A ground-following radar hangs from the front crossbar of a drone's landing gear. Design the bracket between them; 400 a year.

Datum: the rearmost line of the bar, level with its axis; x along the bar, y rearward, z up, in mm.
- The bar is a 30 tube. Two M4 bolts pass through it at x ±63, with saddle washers that give flat seats, 22 across, at y 3.
- The radar weighs 480 g, is 106 across and 122 high. Its top face lies level at z −48, centred at y 54. It has four M4 threads at x ±30, y ±20 from its centre, and its cable leaves upward in the middle through a 16 opening.
- The rotors turn at up to 38 Hz and their blades pass at up to 77 Hz. The radar's first natural frequency should lie above 90 Hz.
- Mud, spray and hosing.

The radar's centre sits 51 mm behind the saddle washers' seats, so a plain bent strip would nod at the blades' frequency. Stiffness has to come from depth. I fold one sheet of 5052-H32, 4 mm thick, into a shelf with a cheek up each side; this alloy folds readily and stands wet well.

The shelf is 96 mm wide, with its underside on the radar's top face. The cheeks are deepest at the bar, from z −48 to +16, and slope down to 18 mm at the rear, where there is little moment. At the front each cheek turns outward into a tab, 32 mm high, that bolts flat on its saddle washer. Inside bend radii are 4 mm, which is tight for this temper and calls for a trial bend.

I estimate a first mode of about 115 Hz with the radar fitted, which a tap test must confirm. The holes are cut with the outline: 4.5 mm for the screws and 16 mm for the cable. Anodising follows.

CAD program (FreeCAD, mm):

```python
"""Radar hanger. A shelf between two deep cheeks, each with a tab that is bolted to the crossbar; the origin lies on the back of the bar.
With the radar its first mode is estimated at 115 Hz, still to be confirmed by a tap test; the rotors turn at 20 to 38 Hz."""

import math
import FreeCAD as App
import Part
from FreeCAD import Vector

SIDES = (1, -1)
CLEAR = {3: 3.4, 4: 4.5, 5: 5.5, 6: 6.6, 8: 9.0}
BAR_Z = 256
RADAR_TOP = 208
RADAR_BACK = 54
RADAR_PCD = 60
HANGER_W, HANGER_T, HANGER_R, HANGER_L, HANGER_BOLTS, HANGER_TAB, HANGER_HEEL = 96, 4, 4, 92, (-63, 63), (76, 16), 18  # tabs: half width over both, half height
HANGER_TIP_R = 4
SADDLE_T = 3

HANGER_DROP = BAR_Z - RADAR_TOP
RADAR_SCREWS = [(a * RADAR_PCD / 2, b * RADAR_PCD / 3) for a in SIDES for b in SIDES]


def both(half):
    """An outline from its right half."""
    return [*half, *[(-x, y, r) for x, y, r in reversed(half)]]


def outline(corners):
    """A face through corners (point, radius)."""
    points, arcs = [point for point, _ in corners], []
    for k, (point, r) in enumerate(corners):
        a = (point - points[k - 1]).normalize()
        b = (points[(k + 1) % len(points)] - point).normalize()
        turn = a.getAngle(b)
        reach = r * math.tan(turn / 2)
        middle = point + (b - a).normalize() * (r / math.cos(turn / 2) - r) if r else None
        arcs.append((point - a * reach, middle, point + b * reach))
    edges = []
    for (start, middle, stop), (following, _, _) in zip(arcs, arcs[1:] + arcs[:1]):
        if middle is not None:
            edges.append(Part.Arc(start, middle, stop).toShape())
        edges.append(Part.LineSegment(stop, following).toShape())
    return Part.Face(Part.Wire(edges))


def across(corners, x0, x1):
    """A prism along x from an outline in (y, z)."""
    return outline([(Vector(x0, y, z), r) for y, z, r in corners]).extrude(Vector(x1 - x0, 0, 0))


RADAR_WAY, HANGER_FRONT, HANGER_KNEE = 16, SADDLE_T + HANGER_T + HANGER_R, HANGER_T + HANGER_R - HANGER_DROP
HANGER_CHEEK = [(HANGER_FRONT, HANGER_TAB[1], 0), (HANGER_FRONT + 16, HANGER_TAB[1], 10), (HANGER_L, HANGER_HEEL - HANGER_DROP, 4), (HANGER_L, HANGER_KNEE, 0), (HANGER_FRONT, HANGER_KNEE, 0)]

t, r, low, half, (tip, tab) = HANGER_T, HANGER_R, -HANGER_DROP, HANGER_W / 2, HANGER_TAB

shelf = both([(half, low, r + t), (half, HANGER_KNEE + 1, 0), (half - t, HANGER_KNEE + 1, 0), (half - t, low + t, r)])
hanger = outline([(Vector(x, HANGER_FRONT, z), radius) for x, z, radius in shelf]).extrude(Vector(0, HANGER_L - HANGER_FRONT, 0))

plan = [(half - t, HANGER_FRONT + 1, 0), (half - t, SADDLE_T, r + t), (tip, SADDLE_T, 0), (tip, SADDLE_T + t, 0), (half, SADDLE_T + t, r), (half, HANGER_FRONT + 1, 0)]
sides = []
for a in SIDES:
    sides.append(across(HANGER_CHEEK, a * (half - t), a * half))
    sides.append(outline([(Vector(a * x, y, -tab), radius) for x, y, radius in plan]).extrude(Vector(0, 0, 2 * tab)))
hanger = hanger.multiFuse(sides).removeSplitter()

tips = [e for e in hanger.Edges if abs(e.CenterOfMass.x) > tip - 0.1 and e.BoundBox.YLength > t / 2]
hanger = hanger.makeFillet(HANGER_TIP_R, tips)

holes = [Part.makeCylinder(CLEAR[4] / 2, t, Vector(x, SADDLE_T, 0), Vector(0, 1, 0)) for x in HANGER_BOLTS]
holes += [Part.makeCylinder(CLEAR[4] / 2, t, Vector(x, RADAR_BACK + y, low)) for x, y in RADAR_SCREWS]
holes.append(Part.makeCylinder(RADAR_WAY / 2, t, Vector(0, RADAR_BACK, low)))

result = hanger.cut(holes)
Part.show(result)
```
